- Keeps two condenser lenses apart and parallel in a microscope's lamp optics.
- Both lenses are plano-convex, 46 mm across and 9 mm thick at the centre, with a 41.4 mm radius on the curved side. The curved sides face each other.
- The crowns must stay 0.3 to 0.7 mm apart and never touch.
- Everything sits in a 46.1 mm bore and is dropped in from above by one fitter, without measuring.
- Light fills a circle 42 mm across, and stray reflections should be kept down.
- The only load is the upper lens, 23 g.
- 5 to 40 °C, closed in. 400 a year.

The gap between the crowns is what matters, and it depends on where the ring touches the glass as well as on its height.

- **Contact:** the curved faces fall away outward, so only the ring's inner edges touch them. With a 43 mm bore they touch where the glass lies 6.02 mm behind its crown (41.4 - √(41.4² - 21.5²)).
- **Height:** 12.5 mm. That leaves 0.46 mm between the crowns (12.5 - 2 × 6.02), near the middle of the allowed range.
- **Bore:** 43 mm also clears the 42 mm of light.
- **Outside:** 45.9 mm drops freely into the 46.1 mm housing and keeps the ring central to 0.1 mm. The wall is then 1.45 mm, ample for a 23 g lens.

It is a plain ring, the same both ways up, so it can't be fitted wrongly. Turning gives the bore and both ends true to each other. 6061 is black anodised to cut reflections beside the beam.

CAD program (CadQuery, mm):

```python
"""Lens spacer."""

import cadquery as cq

SPACER_H = 12.5
SPACER_OD = 45.9
SPACER_ID = 43

result = cq.Workplane("XY").circle(SPACER_OD / 2).circle(SPACER_ID / 2).extrude(SPACER_H)
```
